Each fork of a 1,200 kg pallet stacker drops over a support leg and lifts 5.9 kN, centred 650 mm from its heel; ribs back the first 50 mm, and 120 forks are needed a year. With heel and top face as datum, two welded-in bars, 12 x 45 mm and 940 long, lie 15 to 60 mm below the top with their outer faces 148 mm apart, the leg's top is 10 mm down, and two 80 mm rollers, 70 mm wide, stand at 560 and 660 mm and come within 5 mm of the top face. The fork enters a pallet opening 100 mm high with its top 85 mm above the floor, may be 180 mm wide and 1,200 long, and holds an M12 sensor in its tip.

There are 10 mm between the fork's top and the leg, so the strength has to stand beside the leg. An inverted channel does that: 6 mm S355, laser-cut and folded, 160 mm wide, 58 high and 1,150 long.

Where the ribs end, the load gives 5.9 kN x 600 mm = 3.5 kN m. Channel and bars together have about 0.99 million mm⁴, and the lowest fibre lies 36 mm from the neutral axis: 130 MPa.

The rollers would touch the 6 mm top from below by 1 mm. A window of 170 x 88 mm, centred at 610 mm, gives them room.

Over the last 190 mm the nose narrows to 104 mm and its sides rise to 38 mm, so that the fork finds the pallet's opening when it is a little off line. An M12 x 1 thread in the tip, 24 mm below the top, takes the sensor; the model doesn't have the thread yet, only a plain 12 mm hole.

Where the nose begins, at 960 mm, a slit parts each side for folding, and the bars end at 940 mm. With the slits left open, the 6 mm top alone would carry the nose, over the 130 mm between its bends. A load spread evenly over a 1,200 mm pallet, which stands against the ribs, puts 5.9 kN x 290 / 1,200 = 1.43 kN beyond the slits, 145 mm out on average: 207 N m on 780 mm³, or 265 MPa. That is twice the stress at the ribs, and only 1.3 times below the yield point of S355 before any jolt. So both slits are welded shut from outside, against a copper backing, over the sides' full height and thickness, and ground flush. The closed channel then sees about 20 MPa there. The model leaves the weld metal out and shows the slits as they are after folding.

The part in CadQuery (millimetres):

```python
"""Fork. Folded channel with a tapered nose; its heel is at x = 0, its top at z = 0."""

from math import atan2, cos, hypot, pi, sin, tan
import cadquery as cq

FORK_X, FORK_L, FORK_W, FORK_H, FORK_T = 740, 1150, 160, 58, 6
NOSE_L, NOSE_W, NOSE_H = 190, 104, 38
WINDOW = (170, 88)
BOGIE_X = 1350

BEND_R = 2.5 * FORK_T  # outside radius of the bends
RELIEF = FORK_T / 2  # the bends stop this far short of a corner of the top


def flange(plane, outline, start, end):
    """Sheet with its show face on the plane, and the bend that joins it to the top from start to end.
    The plane's x runs along the sharp edge, its y points up and its z out of the fork."""
    sheet = cq.Workplane(plane).polyline(outline).close().extrude(-FORK_T)
    section = cq.Plane(origin=plane.toWorldCoords((start, 0, 0)), xDir=plane.zDir, normal=plane.xDir)
    inside_r = BEND_R - FORK_T
    bend = (
        cq.Workplane(section)
        .moveTo(-BEND_R, 0)
        .threePointArc((-BEND_R + BEND_R * cos(pi / 4), BEND_R - BEND_R * sin(pi / 4)), (0, BEND_R))
        .lineTo(-FORK_T, BEND_R)
        .threePointArc((-BEND_R + inside_r * cos(pi / 4), BEND_R - inside_r * sin(pi / 4)), (-BEND_R, FORK_T))
        .close()
        .extrude(end - start)
    )
    return sheet.union(bend)


knee, w, tip = FORK_L - NOSE_L, FORK_W / 2, NOSE_W / 2
lean = 0.01  # the slit between two flanges, as a share of the nose; drawn open, but welded shut over its full height and thickness

turn = atan2(w - tip, NOSE_L)  # of the nose's edge from the side's
edge = hypot(NOSE_L, w - tip)
corner = tan((pi / 2 - turn) / 2)
gap = FORK_T * corner + 0.2  # an open corner

# flat part of the top, set back from the sharp edges by the bends
flat_knee = knee - BEND_R * tan(turn / 2)
flat_w, flat_tip = w - BEND_R, tip - BEND_R * corner
top = (
    cq.Workplane("XY")
    .polyline([
        (0, -flat_w), (flat_knee, -flat_w), (FORK_L - BEND_R, -flat_tip),
        (FORK_L - BEND_R, flat_tip), (flat_knee, flat_w), (0, flat_w),
    ])
    .close()
    .extrude(-FORK_T)
)

side = flange(
    cq.Plane(origin=(0, -w, 0), xDir=(1, 0, 0), normal=(0, -1, 0)),
    [(0, -BEND_R), (knee - 1, -BEND_R), (knee - 1, -FORK_H), (0, -FORK_H)],
    0,
    flat_knee - RELIEF,
)

nose_start, nose_end = lean * edge, edge - gap
nose_end_h = NOSE_H + (FORK_H - NOSE_H) * gap / (edge - nose_start)
nose = flange(
    cq.Plane(origin=(knee, -w, 0), xDir=(cos(turn), sin(turn), 0), normal=(sin(turn), -cos(turn), 0)),
    [(nose_start, -BEND_R), (nose_end, -BEND_R), (nose_end, -nose_end_h), (nose_start, -FORK_H)],
    nose_start,
    edge - BEND_R * corner - RELIEF,
)

front = flange(
    cq.Plane(origin=(FORK_L, 0, 0), xDir=(0, 1, 0), normal=(1, 0, 0)),
    [(gap - tip, -BEND_R), (tip - gap, -BEND_R), (tip - gap, -NOSE_H), (gap - tip, -NOSE_H)],
    RELIEF - flat_tip,
    flat_tip - RELIEF,
)

part = top.union(front)
for left in (side, nose):
    part = part.union(left).union(left.mirror("XZ"))

window = (
    cq.Workplane("XY", origin=(BOGIE_X - FORK_X, 0, 0))
    .rect(*WINDOW)
    .extrude(-FORK_T)
    .edges("|Z")
    .fillet(6)
)
sensor = cq.Workplane("YZ", origin=(FORK_L - FORK_T, 0, -24)).circle(12 / 2).extrude(FORK_T)  # tip sensor

result = part.cut(window).cut(sensor)
```
